Where a round 6 mm lead leaves a motor's rear cover, water must be kept out to IP65, both along the lead and under the small plastic outlet screwed down over it. Taking the cover's flat as z = 0 and the lead's axis as centre, the lead comes up through a 6.4 mm hole; the outlet has a recess 13 mm across and 1.25 mm high, and inside it a conical seat, 8.8 mm across at z = 0, narrowing by 5° a side up to z = 6.6, where the outlet closes over it but for a 6.3 mm hole for the lead. The air is at -10 to 40 °C and the cover at up to 85 °C, and 10,000 motors a year need one each.

There are two leak paths, and one rubber piece can close both: a flange for the flat and a tapered bush for the lead. NBR is pressed in a two-part mould, with a pin for the 6 mm hole.

The flange is 1.6 mm thick in a 1.25 mm recess, so the outlet squeezes it by 22 %. It is 11.6 mm across, which leaves 0.7 mm all round for the rubber to spread into.

The bush has the same 5° taper as its seat but is 0.3 mm larger in radius over its whole height. As the outlet is screwed down, the cone wedges the bush inward onto the lead, so the hole can match the lead's 6 mm and the lead threads through without force.

The bush is 5 mm high, 1.6 mm less than its seat. Rubber changes its shape but hardly its volume, and cover, outlet and lead leave the seal only 256 mm³. With a bush as high as the seat it would have 279 mm³, so the outlet would stop short of the cover or crush the lead. With 5 mm the seal has 236 mm³, fills 92 % of its room and can spread upward as it is wedged.

The part in FreeCAD (millimetres):

```python
"""Outlet seal. A flanged, tapered bush, which the outlet wedges onto the lead"""

import math
import FreeCAD as App
import Part
from FreeCAD import Vector

GASKET_T = 1.6
ENCODER_LEAD_D = 6
BUSH_D = 8.8
BUSH_H = 5  # the seat is 6.6 high, which leaves the rubber room to spread
BUSH_TAPER = 5
BUSH_SQUEEZE = 0.3
BUSH_FLANGE_D = 11.6


def slope(degrees):
    return math.tan(math.radians(degrees))


seal = Part.makeCylinder(BUSH_FLANGE_D / 2, GASKET_T)
foot = BUSH_D / 2 + BUSH_SQUEEZE
seal = seal.fuse(Part.makeCone(foot, foot - BUSH_H * slope(BUSH_TAPER), BUSH_H))
seal = seal.cut(Part.makeCylinder(ENCODER_LEAD_D / 2, BUSH_H + 2, Vector(0, 0, -1)))

result = seal.removeSplitter()
Part.show(result)
```
